- Clamps the outer rings of a ball screw's bearing pair in its housing, and keeps bearing grease away from a toothed belt behind it.
- Distances run rearward from the bearing's rear face.
- Housing: M24x1 internal thread from 1.5 to 9 mm; its end face is at 9 mm.
- Bearing: 22 mm outside. The outer ring offers a face from 17.5 mm diameter outward; the inner ring, up to 12.5 mm, turns and must stay free.
- A spacer 12 mm in diameter turns with the screw, at up to 3,000 rpm, and passes through the middle.
- A locknut, 17 mm across its corners, turns from 10 mm onward.
- When the cylinder pushes, 350 N presses the bearings rearward against this part.
- It is tightened from the rear before spacer and locknut are fitted.
- Quantity: 1,000 a year.

The ring must press on a narrow band of the bearing while a shaft turns through it. It therefore has a nose 3 mm long, 21.5 mm outside and 19 mm inside, which touches the outer ring only. Under the full push the nose carries 350 / 80 = 4.4 N/mm².

Behind the nose the bore closes to 12.5 mm round the 12 mm spacer. This gap of 0.25 mm a side holds grease back without rubbing, so it adds no friction at 3,000 rpm.

The M24x1 thread is 6 mm long and stops 1.5 mm before the housing's thread does, so the nose meets the bearing first. The ring is 9 mm long in all. It ends flush with the housing and 1 mm short of the turning locknut.

Two slots, 3 mm wide and 1.5 mm deep, take a peg spanner; an outside hexagon would have to stand out towards the locknut.

I turn it from free-cutting steel, with thread, bore and nose all round one axis, and blacken it.

The model, in CadQuery:

```python
"""Retaining ring. Clamps the outer rings of the bearing pair and closes round the spacer as a gap seal; two slots take a peg spanner. Z runs forward from the slotted rear end; the nose meets the bearing at Z = 9."""

import cadquery as cq

LEAD_IN = 0.7
RING_THREAD, RING_L, RING_NOSE_D, RING_NOSE_L, RING_BORE = 24, 9, 21.5, 3, 19
GAP_SEAL_D = 12.5
RING_SLOT_W = 3
RING_SLOT_L = 1.5
BASE = (True, True, False)

nose = cq.Workplane("XY").circle(RING_NOSE_D / 2).extrude(RING_L)
slots = cq.Workplane("XY").box(RING_THREAD + 1, RING_SLOT_W, RING_SLOT_L, centered=BASE)

result = (
    cq.Workplane("XY")
    .circle(RING_THREAD / 2)
    .extrude(RING_L - RING_NOSE_L)
    .edges("%CIRCLE")
    .chamfer(LEAD_IN)
    .union(nose)
    .faces(">Z")
    .workplane()
    .cboreHole(GAP_SEAL_D, RING_BORE, RING_NOSE_L)
    .cut(slots)
)
```
